Cover for the power terminals on top of a servo motor, 50,000 a year. It seals against water jets, stands about 100 °C, must not feed a fire, and takes a 50 N pull on the cable.

Origin on the motor's flat top, y rearward, z up:
- The flat is 36.5 wide and ends at y 18. Two M2.5 threads, 3.7 deep, lie at (±13.3, −0.5).
- Gasket: 1 mm rubber sheet.
- Inside: a plug at (0, 9.8), 6 high, its wires arching up to z 11.5; and an earth lug under an M3 screw at (10.3, 8.1), 3.7 high with the screw's head.
- Clamp plate: it lies on a front face that starts at y −15, z 2 and rises rearward at 55°. Its two 2.5 mm plastic screws enter 5 at 9.2 either side, 8.6 up the slope.
- Cable: 6 mm, square to that face, 9 up the slope, with a conical grommet 8.6 across and, inside, a ferrule 7.4 × 2 crimped on the jacket.

A closed, insulating shell at this volume is moulded, in flame-retardant PBT with 30 % glass. Walls are 2 thick with 1.5° of draft, on a footprint of 34.5 × 30 under a shallow dome 16.2 high.

The front wall is 3 thick because the ferrule bears on it: 50 N on the ring between 7.4 and the 6.3 cable hole is 4 MPa. The hole opens to a 9.4 cone for the grommet.

That hole and the screws' 2.1 pilots stand at a slant to the mould's opening. They are drilled afterwards, which saves a slanting slide. Ribs 4.2 wide behind the front wall give the pilots their depth.

Under the rim a rebate 0.8 deep takes the 1 mm gasket. The two screw bosses stand on the metal, so they set the squeeze and keep the screws outside the seal. Their heads sit in counterbores 5 above the motor, and M2.5 × 8 screws reach 3 into the threads.

The model, in build123d:

```python
"""Power cap."""

from collections import namedtuple
from functools import cache
from math import cos, radians, sin, tan
from build123d import *

M25_CLEAR = 2.9
DRAFT_IN = 3
CAST_R = 0.8
Cap = namedtuple("Cap", "z width length wall apex apex_y dome_r slope seam_z plate_t cable_s screw_x screw_s hold_x hold_y hold_d sink_d seat foot_r thread")
POWER_CAP = Cap(z=61.5, width=34.5, length=30, wall=2, apex=16.2, apex_y=-2.5, dome_r=42, slope=55, seam_z=2, plate_t=3,
                cable_s=9, screw_x=9.2, screw_s=8.6, hold_x=13.3, hold_y=-0.5, hold_d=M25_CLEAR, sink_d=5.4, seat=5, foot_r=2.6, thread=3.7)
CAP_CORNER_R, CAP_EDGE_R, CAP_DRAFT = 2, 1, 1.5
CAP_FRONT_T, CAP_BOSS_WALL, CAP_RIB_W = 3, 1.2, 4.2
CLAMP_PILOT_D = 2.1
CLAMP_PILOT_L = 5.6
PLATE_LAND = 0.6
GASKET_ROOM = 0.8
GASKET_LIP = 0.8
GROMMET_SEAT_D = 9.4
CABLE_HOLE_D = 6.3


def slope(angle):
    return tan(radians(angle))


def bore_section(points, rounded=()):
    """The room between a profile and the axis. rounded: the numbers of the points that get a casting's radius."""
    with BuildSketch(Plane.XZ) as sketch:
        Polygon((0, points[0][1]), *points, (0, points[-1][1]), align=None)
        for k in rounded:
            fillet(sketch.vertices().sort_by_distance(points[k])[0], CAST_R)
    return sketch.sketch


def drafted(sketch, amount, angle):
    """A sketch extruded with draft: it narrows as it goes, or widens at a negative angle."""
    solids = []
    for region in sketch.faces():
        plane = Plane(region)
        with BuildPart() as part:
            extrude(region, amount=amount)
            draft([face for face in part.faces() if abs(face.normal_at().dot(plane.z_dir)) < 0.5], plane, angle if amount > 0 else -angle)
        solids.append(part.solid())
    return solids


def drilled(plane, places, d, depth, sink=0):
    """Holes that go down from a plane, with a chamfered mouth of diameter sink."""
    mouth = [(sink / 2, 0), (d / 2, (d - sink) / 2)] if sink else [(d / 2, 0)]
    tool = Solid.revolve(bore_section([*mouth, (d / 2, -depth)]).face(), 360, Axis.Z)
    return [tool.moved(plane.location * Pos(x, y)) for x, y in places]


def hold_screws(cap):
    return [(cap.hold_x, cap.hold_y), (-cap.hold_x, cap.hold_y)]


def seam(cap):
    """The sloping face between cap and clamp plate; its y runs up the slope, its z along the cable."""
    return Plane((0, -cap.length / 2, cap.seam_z), x_dir=(1, 0, 0), z_dir=(0, -sin(radians(cap.slope)), cos(radians(cap.slope))))


def clamp_screws(cap):
    return [(cap.screw_x, cap.screw_s), (-cap.screw_x, cap.screw_s)]


def cap_plan(cap, inset=0.0):
    with BuildSketch() as sketch:
        RectangleRounded(cap.width - 2 * inset, cap.length - 2 * inset, max(CAP_CORNER_R - inset, 0.8))
    return sketch.sketch


@cache
def cap_skin(cap, inset=0.0):
    """Cap and clamp plate as one body; with an inset, the room inside."""
    with BuildPart() as part:
        add(drafted(cap_plan(cap, inset), cap.apex, CAP_DRAFT))
        with Locations((0, cap.apex_y, cap.apex - cap.dome_r)):
            Sphere(cap.dome_r - inset, rotation=(0, 90, 0), mode=Mode.INTERSECT)
        if not inset:
            fillet(part.faces().filter_by(GeomType.SPHERE).edges(), CAP_EDGE_R)
    return part.part


def gasket_plan(cap, play=0.0):
    with BuildSketch() as sketch:
        add(cap_plan(cap, GASKET_LIP + play))
        for x, y in hold_screws(cap):  # the bosses' feet stand on the metal and limit the squeeze
            with Locations((x * cap.width / 2 / cap.hold_x, y)):
                SlotCenterToCenter(cap.width - 2 * cap.hold_x, 2 * (cap.foot_r + play), mode=Mode.SUBTRACT)
    return sketch.sketch


@cache
def cap_room(cap):
    """What the mould's core forms: the hollow, less bosses and ribs, and the gasket's rebate."""
    face = seam(cap)
    rib_end = face.from_local_coords((0, cap.screw_s + CAP_RIB_W / 2, -CLAMP_PILOT_L - 1.4)).Y
    with BuildPart() as ribs:
        with BuildSketch(Plane.XY.offset(cap.apex), mode=Mode.PRIVATE) as plan:
            with Locations((cap.screw_x, rib_end), (-cap.screw_x, rib_end)):
                RectangleRounded(CAP_RIB_W + 0.3, cap.length, 1, align=(Align.CENTER, Align.MAX))
        add(drafted(plan.sketch, -cap.apex, 1))
        split(bisect_by=Plane(face.from_local_coords((0, cap.screw_s - CAP_RIB_W / 2, 0)), z_dir=face.y_dir))
    with BuildPart() as part:
        add(cap_skin(cap, cap.wall))
        split(bisect_by=face.offset(-CAP_FRONT_T), keep=Keep.BOTTOM)
        add(ribs.part, mode=Mode.SUBTRACT)
        with Locations(*hold_screws(cap)):
            boss = cap.sink_d / 2 + CAP_BOSS_WALL
            Cone(boss, boss + cap.apex * slope(1), cap.apex, align=(Align.CENTER, Align.CENTER, Align.MIN), mode=Mode.SUBTRACT)
        extrude(gasket_plan(cap), amount=GASKET_ROOM)
    return max(part.solids(), key=lambda solid: solid.volume)


def plate_room(cap):
    """All that lies in front of the seam, above a lip that spares the plate a feather edge; z = 0 is the seam."""
    foot = PLATE_LAND * slope(cap.slope)
    with BuildPart() as part:
        with BuildSketch(Plane.YZ):
            Polygon((foot, 0), (cap.length, 0), (cap.length, cap.length), (foot + cap.length * slope(DRAFT_IN), cap.length), align=None)
        extrude(amount=cap.width, both=True)
    return part.part


def undrilled_cap(cap):
    with BuildPart() as part:
        add(cap_skin(cap))
        add(plate_room(cap).moved(seam(cap).location), mode=Mode.SUBTRACT)
        add(cap_room(cap), mode=Mode.SUBTRACT)
        with Locations(*[(x, y, cap.seat) for x, y in hold_screws(cap)]):
            Cone(cap.sink_d / 2 - 0.1, cap.sink_d / 2 + 0.03, cap.apex - cap.seat, align=(Align.CENTER, Align.CENTER, Align.MIN), mode=Mode.SUBTRACT)
            Cone(cap.hold_d / 2 - 0.04, cap.hold_d / 2, cap.seat, align=(Align.CENTER, Align.CENTER, Align.MAX), mode=Mode.SUBTRACT)
    return part.part


cap = POWER_CAP

with BuildPart() as part:
    add(undrilled_cap(cap))
    # the cable's way and the screws' pilots are drilled, not formed by a slanting slide
    add(drilled(seam(cap), [(0, cap.cable_s)], CABLE_HOLE_D, CAP_FRONT_T + 0.1, GROMMET_SEAT_D), mode=Mode.SUBTRACT)
    add(drilled(seam(cap), clamp_screws(cap), CLAMP_PILOT_D, CLAMP_PILOT_L), mode=Mode.SUBTRACT)

result = part.part
```
